The rotor of a small fan needs a hub piece between its 2.99 mm shaft and its steel cup. Let z = 0 be the front face of the front ball bearing, with z rising towards the cup.

The cup is 0.91 mm sheet with a 7.05 mm hole. Its underside is at z = 7.39, and the joint must be permanent and free of play. The shaft ends at z = 8.8, with a 0.3 mm chamfer; nothing should stand beyond it.

A preload spring, 4 mm outside, sits round the shaft between the bearing's inner ring and this part, and is 4 mm long when fitted. If someone pushes the rotor in, this part must stop on the inner ring after 0.5 mm. That ring is 4.6 mm across. The outer ring begins at 6.8 mm, and the shield between them is sunk 0.3 mm.

Torque is 14 N·mm, a knock gives 16 N along the axis. 60,000 a year.

The joint to the cup decides the material. I stake the bush over the sheet, which needs a metal that spreads without cracking, so it is turned from brass C260.

A 9 mm collar supports the sheet from below. A 7 mm neck fills the hole, and its end is spread to an 8 mm head, 0.5 mm high and flush with the shaft's end.

The bore is 2.97 mm, a press fit of 0.02 mm on the shaft. It grips over 4.5 mm, because the rear 3.5 mm is opened to a 4.2 mm pocket and the shaft's chamfer takes 0.3 mm at the other end. The pocket keeps the spring central and gives it its 4 mm of length.

The nose round the pocket is 6 mm across and ends at z = 0.5, so it stops a pushed rotor after 0.5 mm. It lands on the rim of the inner ring, between 4.2 and 4.6 mm. At 6 mm it stays clear of the outer ring, and the shield lies lower.

The part in CadQuery (millimetres):

```python
"""Shaft bush. Its neck is staked over the rotor cup. Its nose holds the spring, and stops on the front inner ring if the rotor is pushed in.
Here z counts from the fan's outlet face, so the front face of the front bearing is at z = 27."""

import cadquery as cq

DOME_Z = 35.3
SHAFT_TOP_Z = 35.8
CUP_T = 0.91
BUSH_NOSE_D, BUSH_COLLAR_Z, BUSH_COLLAR_D, BUSH_NECK_D, BUSH_HEAD_D, BUSH_BORE = 6, 33, 9, 7, 8, 2.97
BEARING_W = 4
BEARING_LEVELS = (2.5, 23)
SPRING_FITTED = 4
SPRING_POCKET_D = 4.2
END_PLAY = 0.5
SPRING_Z = BEARING_LEVELS[1] + BEARING_W
BUSH_Z, SPRING_SEAT_Z = SPRING_Z + END_PLAY, SPRING_Z + SPRING_FITTED

bush = (
    cq.Workplane("XY", origin=(0, 0, BUSH_Z))
    .circle(BUSH_NOSE_D / 2).extrude(BUSH_COLLAR_Z - BUSH_Z)
    .faces(">Z").workplane()
    .circle(BUSH_COLLAR_D / 2).extrude(DOME_Z - CUP_T - BUSH_COLLAR_Z)
    .faces(">Z").workplane()
    .circle(BUSH_NECK_D / 2).extrude(CUP_T)
    .faces(">Z").workplane()
    .circle(BUSH_HEAD_D / 2).extrude(SHAFT_TOP_Z - DOME_Z)
    .faces("<Z").workplane()
    .cboreHole(BUSH_BORE, SPRING_POCKET_D, SPRING_SEAT_Z - BUSH_Z)
)

result = bush
```
